Two battery packs, each 200 × 91 × 64 mm and 2.5 kg, lie stacked in the middle of a drone, and need a seat that hangs in an opening of its upper deck. Heights count from the arms' axis. The deck's top is at 25 mm; its opening ends 107 mm fore and aft of the centre, over a width of 66 mm, and widens to 94 mm at ±101 and further toward the centre; M3 screws stand at ±115/±22. Below, a winch case rises to 5 mm at the centre. Live copper rings, with their top at 4.6 mm, form a hexagon with 110 mm from centre to inner edge, its corners fore and aft. Two 20 mm straps pass underneath, 58 mm either side of the centre. Pack ends need 4 mm of padding. A hard landing doubles the weight; the space is dry, and 20 are built a year.

A shallow folded tray uses the little height there is: 1.5 mm 5052-H32, laser-cut, with both ends folded up and then out into flanges on the deck. Its floor lies from 6 to 7.5 mm, 1 mm above the winch case.

Between the ends there are 208 mm, the pack and two 4 mm pads. The outside is 211 mm long and passes the 214 mm opening.

The floor is 91 mm wide, but narrows to 60 at the ends. At full width its corners would reach 114 mm toward the hexagon's sides and hang over the live rings; narrowed, they stay at 106, inside the 110.

The stiff packs bear near the ends. At twice their weight each end takes 49 N; with 10 mm to the screws, across 60 × 1.5 mm, that is about 22 MPa. Three 52 mm holes save weight.

The model, in build123d:

```python
"""Battery tray."""

import math
from build123d import *

UP = (Align.CENTER, Align.CENTER, Align.MIN)
CLEAR = {3: 3.4, 4: 4.5, 5: 5.5, 6: 6.6}  # clearance holes
PLATE_Z, PLATE_T = 23, 2
PACK_L = 200
PACK_W = 91
TRAY_Z, TRAY_T, TRAY_BEND, TRAY_PAD, TRAY_END, TRAY_END_W, TRAY_TAPER = 6, 1.5, 1.5, 4, 121, 60, (88, 100)
TRAY_L = PACK_L + 2 * TRAY_PAD
TRAY_SCREW, TRAY_WINDOWS, TRAY_WINDOW_D = (115, 22), (-62, 0, 62), 52
PACK_Z = TRAY_Z + TRAY_T


def four(x, y):
    return [(-x, -y), (x, -y), (x, y), (-x, y)]


def facing(point, way):
    """The place at a point whose z points that way."""
    return Plane(point, z_dir=way).location


def boss(points, way, d, length, mode=Mode.ADD):
    with Locations(*[facing(p, way) for p in points]):
        Cylinder(d / 2, length, align=UP, mode=mode)


def bore(points, way, d, depth):
    boss(points, way, d, depth, Mode.SUBTRACT)


def tray_plan(end):
    """The tray narrows toward its ends, which keeps it off the bus rings."""
    half = [(end, TRAY_END_W / 2), (TRAY_TAPER[1], TRAY_END_W / 2), (TRAY_TAPER[0], PACK_W / 2)]
    side = [*half, *[(-x, y) for x, y in half[::-1]]]
    with BuildSketch() as plan:
        Polygon(*side, *[(-x, -y) for x, y in side], align=None)
    return plan.sketch


top, inside = PLATE_Z + PLATE_T, TRAY_L / 2
with BuildPart() as tray:
    with BuildSketch(Plane.XZ) as side:
        half = [(inside + TRAY_T, TRAY_Z), (inside + TRAY_T, top), (TRAY_END, top), (TRAY_END, top + TRAY_T), (inside, top + TRAY_T), (inside, PACK_Z)]
        Polygon(*half[:3], *half[3:], *[(-x, z) for x, z in half[::-1]], align=None)
        for corners, radius in (((half[0], half[4]), TRAY_BEND + TRAY_T), ((half[1], half[5]), TRAY_BEND)):
            fillet([v for v in side.vertices() if any(math.dist((abs(v.X), v.Y), c) < 1e-6 for c in corners)], radius)
    extrude(amount=PACK_W / 2, both=True)
    extrude(tray_plan(TRAY_END), amount=2 * top, mode=Mode.INTERSECT)
    bore([(x, y, top) for x, y in four(*TRAY_SCREW)], (0, 0, 1), CLEAR[3], TRAY_T)
    bore([(x, 0, TRAY_Z) for x in TRAY_WINDOWS], (0, 0, 1), TRAY_WINDOW_D, TRAY_T)

result = tray.part
```
